Where the robot's column passes through the deck of its base, it needs steadying. The column is a drive housing in glass-filled polyamide, 85 mm in diameter, bolted to a support 53 mm below the deck. It passes an 86 mm hole in 1.5 mm sheet.

Datum: the deck's outer face, on the hole's centre. Four M5 clinch nuts lie under the deck on a 103 mm circle at 0, 90, 180 and 270°, for button screws with 9.5 mm heads.

With the arm stretched out and loaded, 20 Nm tries to tilt the column. The column never stands exactly central in the hole, because the deck and the support are separate sheet parts. Your part must hold it where it stands, without forcing it over, and cover the gap. It goes on from above, over the column's bare top, once the base is together and before the arm is mounted, and is in plain view. 400 a year.

The column's position is known only once the base is together, so a close bore would either rattle or push it aside. I make the bore 85.4 mm, loose by 0.2 mm all round, and let four M4 set screws take up what is left.

They sit 8 mm above the deck, 61 mm above the column's support, so 20 Nm becomes about 330 N. On the flat tip of a single screw, 2.5 mm across by the standard, that is about 67 MPa, which glass-filled polyamide can bear.

The ring is turned from 6061 aluminium, which holds threads in a thin wall. The collar is 92 mm across and 12 mm high, and its 3.3 mm wall gives the M4 screws over four turns of thread.

The flange is 116 mm across and 3 mm thick. On the 103 mm circle the screw heads clear the collar by 0.75 mm and stay inside the rim. Edges are chamfered, and the ring is polished because it is seen.

The model, in CadQuery:

```python
"""Foot ring."""

import cadquery as cq

LEAD = 0.4  # lead-in chamfer
CLEAR = {2: 2.4, 2.5: 2.9, 3: 3.4, 4: 4.5, 5: 5.5, 8: 9}
RING_D, RING_T, RING_COLLAR, RING_H, RING_PCD, RING_PLAY = 116, 3, 92, 12, 103, 0.4
RING_SET_Z, RING_SET_ANGLES = 8, (0, 90, 180, 270)  # set screws in the collar
LARGE_D = 85

bore_edge = cq.selectors.RadiusNthSelector(0)

ring = (
    cq.Workplane("XY")
    .circle(RING_D / 2)
    .extrude(RING_T)
    .faces(">Z").edges().chamfer(0.6)
    .faces(">Z").workplane()
    .circle(RING_COLLAR / 2)
    .extrude(RING_H - RING_T)
    .faces(">Z").edges().chamfer(1)
    .faces(">Z").workplane()
    .hole(LARGE_D + RING_PLAY)
    .faces("<Z").edges(bore_edge).chamfer(0.8)
    .faces(">Z").edges(bore_edge).chamfer(LEAD)
    .faces("<Z").workplane()
    .polarArray(RING_PCD / 2, 0, 360, 4)
    .hole(CLEAR[5])
)

set_hole = cq.Workplane("YZ", origin=(0, 0, RING_SET_Z)).circle(4 / 2).extrude(RING_COLLAR / 2 + 0.5)
for a in RING_SET_ANGLES:
    ring = ring.cut(set_hole.rotate((0, 0, 0), (0, 0, 1), a))

result = ring
```
